A toy quadcopter of 24.5 g lands on four of these, one under each motor, and in a 1 m fall a single one may take the whole 0.24 J. Heights count from the table: the pod's floor lies between 4.6 and 5.55 mm and has a 3.2 mm hole on the motor's axis, the 6 mm motor ends at 8.7 mm inside a bore that narrows to 6.1 mm at the floor, and two 0.6 mm leads come down from it 1.5 mm off the axis, 0.7 mm apart, and must turn out into a duct 2 mm wide that reaches 5.55 mm from the axis on the same floor. It has to stay in place while the pod is turned over for assembly, and should keep the motor from rattling; 400,000 are needed a year, for indoor use.

One solid piece of TPE serves as foot, motor cushion and wire guide. The stem tapers from 3.8 mm to a rounded 2.9 mm tip, which enters the 3.2 mm hole freely. Pulled through from above, the wide end snaps under the floor, and a 3.1 mm neck sits in the hole.

Above the floor a 5.9 mm cushion stands 3.5 mm high in 3.15 mm of room, so the motor squeezes it by 0.35 mm and cannot rattle. A channel in its inner side, 2 mm wide at the bottom, takes both leads. A key 1.9 mm wide lies in the duct and keeps the channel facing it.

The mould parts along the axis, so that neck and shoulder come free. How much of a 1 m fall still reaches the motor has to be tested.

The part in FreeCAD (millimetres):

```python
"""Foot. A solid soft foot. Its stem is pulled through the cup's floor and shoulders under it, and its cushion bears on the motor's end."""

import math
import FreeCAD as App
import Part
from FreeCAD import Vector

WALL = 0.95
DRAFT = 1.5
CUP_BOTTOM = 4.6
CUP_FLOOR = CUP_BOTTOM + WALL
DUCT_W = 3.9
MOTOR_L = 17
MOTOR_FACE = 25.7
MOTOR_END = MOTOR_FACE - MOTOR_L
MOTOR_LEAD_D = 0.6  # AWG 30
MOTOR_LEADS_AT = (-1.5, 0.35)  # from the motor's axis
FOOT_STEM_D = 3.8
FOOT_TIP_D = 2.9
FOOT_ROUND = 1.1
FOOT_NECK_D = 3.1
FOOT_CUSHION_D = 5.9
FOOT_KEY = (4.4, 0.85)  # reach from the axis, height
FOOT_PLAY = 0.1
FOOT_SQUEEZE = 0.35


def lean(height, angle=DRAFT):
    return height * math.tan(math.radians(angle))


(reach, key_h), channel, shoulder = FOOT_KEY, DUCT_W - 2 * WALL, CUP_BOTTOM - FOOT_PLAY / 2
cushion_h = MOTOR_END + FOOT_SQUEEZE - CUP_FLOOR

stem = Part.makeCone(FOOT_TIP_D / 2, FOOT_STEM_D / 2, shoulder)
stem = stem.makeFillet(FOOT_ROUND, [e for e in stem.Edges if e.CenterOfMass.z < 0.01])
neck = Part.makeCylinder(FOOT_NECK_D / 2, CUP_FLOOR - shoulder, Vector(0, 0, shoulder))
cushion = Part.makeCylinder(FOOT_CUSHION_D / 2, cushion_h, Vector(0, 0, CUP_FLOOR))

# The key lies in the duct, and so turns the leads' channel toward it
key_w = channel - FOOT_PLAY
key = Part.makeBox(reach, key_w, key_h, Vector(-reach, -key_w / 2, CUP_FLOOR))
foot = stem.multiFuse([neck, cushion, key]).removeSplitter()

x = MOTOR_LEADS_AT[0] + MOTOR_LEAD_D
z = CUP_FLOOR + key_h
bottom = channel / 2
top = bottom + lean(cushion_h, 4)
profile = Part.makePolygon([
    Vector(x, -bottom, z),
    Vector(x, bottom, z),
    Vector(x, top, z + cushion_h),
    Vector(x, -top, z + cushion_h),
    Vector(x, -bottom, z),
])
leads = Part.Face(profile).extrude(Vector(-reach, 0, 0))

result = foot.cut(leads).removeSplitter()
Part.show(result)
```
